Two servo cables pass from a robot's drive cover on to the top of its base plate. This part closes the opening round them. It must stay in place with the cables when the cover's lid is lifted straight up. Datum: the plate's lower edge.

- Plate: 18 thick, with an upright painted edge, chamfered 0.5 at top and bottom.
- Lid: 3 mm wall, 0.5 from the plate's edge at the bottom and leaning away by 3°. Its opening is an arch of radius 22 about the level of the plate's top, open downward.
- Cables: two of Ø8, 11 apart, their centres 5.2 above the plate's top. Their plugs are already fitted and do not pass through an 8 mm hole.
- Splashes and wiping; 450 a year.

EPDM rubber, pressed in a two-part mould, bends far enough to take cables that already have their plugs. From each Ø8 hole a slit runs out to the side. The rubber above it is a free wing: I lift it, lay the cable in and let it spring back. Slits moulded 1 mm wide would still stand open then, about 1 x 12 each, since nothing presses them shut, and would let splashes into the cover. So the mould, like the program, has the holes only. A thin blade then cuts each slit in the moulded part, from the hole straight out to the side, through body and lip. It takes no rubber away, so the slit closes without a gap.

The body is an arch of radius 21.7, which leaves the lid 0.3 all round, so the lid drops over it without dragging it off. A lip 2 thick and 2.3 wider stands inside the cover, behind the lid's wall, and covers that gap. Between lip and front there are 3.3 for the 3 mm wall.

Something must hold the part when the lid is gone. A wedge-shaped pad on its front fills the space to the plate, from 0.5 at the bottom to 1.4 at the top, and is glued to the plate's edge over the 17 mm between its chamfers.

CAD program (FreeCAD, mm):

```python
"""Cable gland. The lid's arch comes down over it, in front of its lip.

y runs up the lid's wall, 3 degrees off upright, from the level of the plate's lower edge.
z = 0 is the wall's outer face; z points to the plate, whose lower edge lies at z = 0.5.
"""

import math
import FreeCAD as App
import Part
from FreeCAD import Vector


def tan(angle):
    return math.tan(math.radians(angle))


PLATE_T = 18
ARCH_R = 22
CABLE_D = 8
CABLE_OFF = 5.5
P_CLIP_T = 1.2
CABLE_Z = P_CLIP_T + CABLE_D / 2
POD_WALL = 3
POD_DRAFT = 3
LID_GAP = 0.5
GLAND_LIP, GLAND_PLAY = 2, 0.3  # a split grommet, which stays on the plate and its cables when the lid is lifted


def arch_outline(radius, foot):
    left, right = Vector(-radius, PLATE_T, 0), Vector(radius, PLATE_T, 0)
    arc = Part.Arc(right, Vector(0, PLATE_T + radius, 0), left).toShape()
    legs = Part.makePolygon([left, Vector(-radius, foot, 0), Vector(radius, foot, 0), right])
    return Part.Face(Part.Wire([arc] + legs.Edges))


GLAND_T = POD_WALL + GLAND_PLAY + GLAND_LIP

body = arch_outline(ARCH_R - GLAND_PLAY, 0).extrude(Vector(0, 0, GLAND_LIP - GLAND_T))
lip = arch_outline(ARCH_R + GLAND_LIP, 0).translated(Vector(0, 0, -GLAND_T)).extrude(Vector(0, 0, GLAND_LIP))

x = ARCH_R - GLAND_PLAY
pad = Part.Face(Part.makePolygon([
    Vector(-x, 0, 0),
    Vector(-x, PLATE_T, 0),
    Vector(-x, PLATE_T, LID_GAP + PLATE_T * tan(POD_DRAFT)),
    Vector(-x, 0, LID_GAP),
    Vector(-x, 0, 0),
])).extrude(Vector(2 * x, 0, 0))  # this pad is glued on the plate's edge

gland = body.multiFuse([lip, pad]).removeSplitter()

for side in (1, -1):
    # after moulding, a blade slits the rubber from each hole's middle straight out to the side; each cable is laid in there, under a free wing
    gland = gland.cut(Part.makeCylinder(CABLE_D / 2, GLAND_T, Vector(side * CABLE_OFF, PLATE_T + CABLE_Z, -GLAND_T)))

result = gland
Part.show(result)
```
